Design the lower bearing of a 3 mm hardened and ground shaft in a robot vacuum's brush drive. It sits in an acetal hub, where screws and dowels leave 7.7 mm across for it, and a shoulder of the shaft may rest on its upper end. The shaft turns at 300 rpm with about 10 N sideways, or 54 N when the brush jams. Nobody will oil it again, and 500,000 are built a year.

Slow turning, light load and no service point to an oiled sintered bronze bush. A ball bearing for a 3 mm shaft would fit the space only in the smallest sizes, and the duty does not need one.

At 3 mm long, the bush sees 10 / (3 × 3) = 1.1 MPa running and 6 MPa in a jam. The surface speed is 0.05 m/s, so pressure times speed is about 0.05 MPa m/s, far inside what oiled bronze stands.

The bore is 3.05 mm, for 0.05 mm of play. A wall of 1.5 mm, counted from the 3 mm shaft and so 1.475 mm of bronze, makes it 6 mm outside, which leaves 0.85 mm of acetal to the nearest dowel hole.

Both ends have a 0.3 mm chamfer, so either can enter the hub first. Each chamfer stops at a 0.15 mm flat, because a press punch with a feather edge would chip.

The part in build123d (millimetres):

```python
"""Pivot bush."""

from build123d import *

LEAD_IN = 0.3
BUSH_WALL = 1.5
BUSH_H = 3.0
BUSH_PLAY = 0.05
SHAFT_D = 3.0
shaft_d = SHAFT_D
play = BUSH_PLAY

inside, outside, flat = (shaft_d + play) / 2, shaft_d / 2 + BUSH_WALL, 0.15
lower_half = [(inside, 0), (outside - flat - LEAD_IN, 0), (outside - flat, LEAD_IN), (outside, LEAD_IN)]
with BuildPart() as part:
    with BuildSketch(Plane.XZ):
        Polygon(*lower_half, *((r, BUSH_H - z) for r, z in reversed(lower_half)), align=None)
    revolve(axis=Axis.Z)

result = part.part
```
